- What it does: gives a metal roller a soft face that presses an abrasive belt onto uneven welds.
- Hub: aluminium, 58 mm across and 80 long.
- Finished roller: 70 mm across.
- Press force: up to 494 N, spread over the roller's width.
- Speed: the belt drives it at up to 25 m/s, or about 6,800 rpm.
- The belt is 100 wide and runs over it; side plates stand 2 mm from the hub's ends.
- Surroundings: metal dust, some oil on the work, frictional heat.
- Need: 12 a year, and replacements.

Twelve a year don't justify a mould, so the tyre is a length of NBR sleeve, cut, glued to the hub and then ground to size. NBR stands the oil that comes in on welded parts.

Hub and roller diameters leave a 6 mm wall, enough to give over a weld bead. The load is light: 494 N over 78 mm is 6.3 N per millimetre.

Speed is the other check. At 25 m/s the hoop stress from spinning is density times speed squared, 1,200 x 625 = 0.75 MPa. That is small for this rubber, so the glue isn't needed to stop the sleeve from bursting, only from slipping and lifting.

Speed is also why the roller is ground. If the sleeve's outside sits just 0.3 mm off centre, 0.36 kg of rubber-sized cylinder at 714 rad/s shakes the roller with 0.36 x 0.0003 x 714² = 55 N, once a turn, and that would mark the work. So the sleeve is bought about 72 mm across and ground to 70 after gluing, with the hub held true to its bearing seats. The model shows it as ground.

I cut it 78 mm long, 1 mm short of the hub at each end. Pressed rubber bulges sideways, and this keeps it away from the side plates.

The model, in CadQuery:

```python
"""Contact tyre."""

import cadquery as cq

CONTACT_D = 70
CONTACT_W = 80
TYRE_T = 6

HUB_R = CONTACT_D / 2 - TYRE_T
bore = 2 * HUB_R
d = CONTACT_D
length = CONTACT_W - 2

result = cq.Workplane("XY").circle(d / 2).circle(bore / 2).extrude(length)
```
